Someone at a bench must read a vacuum gauge to 0.05 bar from 0 to -1 bar, with inches of mercury as a second scale. The scale plate lies in glycol in a case 48 mm across inside, with a flat 22.5 mm below the pointer's axis. From that axis, x right and y up, two M1.6 screws hold the plate to a block at (±3.4, -12) mm. A 1 mm spindle comes through at the centre. The pointer's needle is 0.7 mm wide and reaches 18 mm out; it rests 45° below the right-hand horizontal and turns 270° anticlockwise for 1 bar. A stop pin with a 0.9 mm shank is riveted in at (10.2, -11.7) mm. The range is -20 to +60 °C. Production is 20,000 a year.

The pointer's 270° sets the scale. Fifty divisions for 1 bar put a mark every 0.02 bar, 5.4° or 1.5 mm apart at 15.8 mm radius, so 0.05 bar is 3.7 mm of arc. Every tenth mark is longer and wider.

The bar marks point inward and the inches of mercury outward from 16.2 mm, so the needle crosses both. Thirty inches are 1.016 bar, so that scale runs to 274° in half-inch steps. There are no figures yet, and they have to be added.

The plate is laser cut from 0.8 mm aluminium 5052 and painted white. Its marks are engraved 0.3 mm deep and black, for contrast. At 47.4 mm diameter, with a flat 22.2 mm below the centre, it has 0.3 mm to the case wall and to the case's flat.

The 3 mm centre hole clears the spindle by 1 mm all round. The two 1.8 mm screw holes lie in the unused sector at the bottom, away from the marks.

The model, in FreeCAD:

```python
"""Dial."""

import FreeCAD as App
import Part
from FreeCAD import Vector
from math import cos, radians, sin

DIAL_D = 47.4
DIAL_T = 0.8
DIAL_FLAT = 22.2
DIAL_HOLE = 3
SCREW_CLEAR = 1.8
DIAL_SCREWS = [(-3.4, -12), (3.4, -12)]
ZERO, SWEEP = -45, 270  # the pointer's rest, and its turn for 1 bar
SCALES = [(16.2, 1, 60, SWEEP * 1.016), (15.8, -1, 50, SWEEP)]  # inHg and bar: radius, outward, divisions, arc
TICKS, TICK_DEPTH = {"short": (1.4, 0.4), "long": (2.6, 0.7)}, 0.3
NEEDLE_W = 0.7
PIN_D = 1.4
PIN_R = 15.5
PIN_HOLE = 1


def polar(radius, angle):
    return Vector(radius * cos(radians(angle)), radius * sin(radians(angle)), 0)


STOP_PIN = polar(PIN_R, ZERO) + polar((NEEDLE_W + PIN_D) / 2, ZERO - 90)


def ticks():
    """Radius of the middle, angle, length and width of every tick."""
    for radius, way, divisions, arc in SCALES:
        for i in range(divisions + 1):
            length, width = TICKS["short" if i % 10 else "long"]
            yield radius + way * length / 2, ZERO + arc * i / divisions, length, width


def dial_plate():
    plate = Part.makeCylinder(DIAL_D / 2, DIAL_T)
    below_flat = Part.makeBox(DIAL_D, DIAL_D, DIAL_T, Vector(-DIAL_D / 2, -DIAL_FLAT - DIAL_D, 0))
    holes = [Part.makeCylinder(DIAL_HOLE / 2, DIAL_T)]
    holes += [Part.makeCylinder(SCREW_CLEAR / 2, DIAL_T, Vector(x, y, 0)) for x, y in DIAL_SCREWS]
    holes.append(Part.makeCylinder(PIN_HOLE / 2, DIAL_T, STOP_PIN))
    return plate.cut([below_flat] + holes)


grooves = []
for radius, angle, length, width in ticks():
    groove = Part.makeBox(length, width, TICK_DEPTH, Vector(radius - length / 2, -width / 2, DIAL_T - TICK_DEPTH))
    grooves.append(groove.rotated(Vector(0, 0, 0), Vector(0, 0, 1), angle))

result = dial_plate().cut(grooves)
Part.show(result)
```
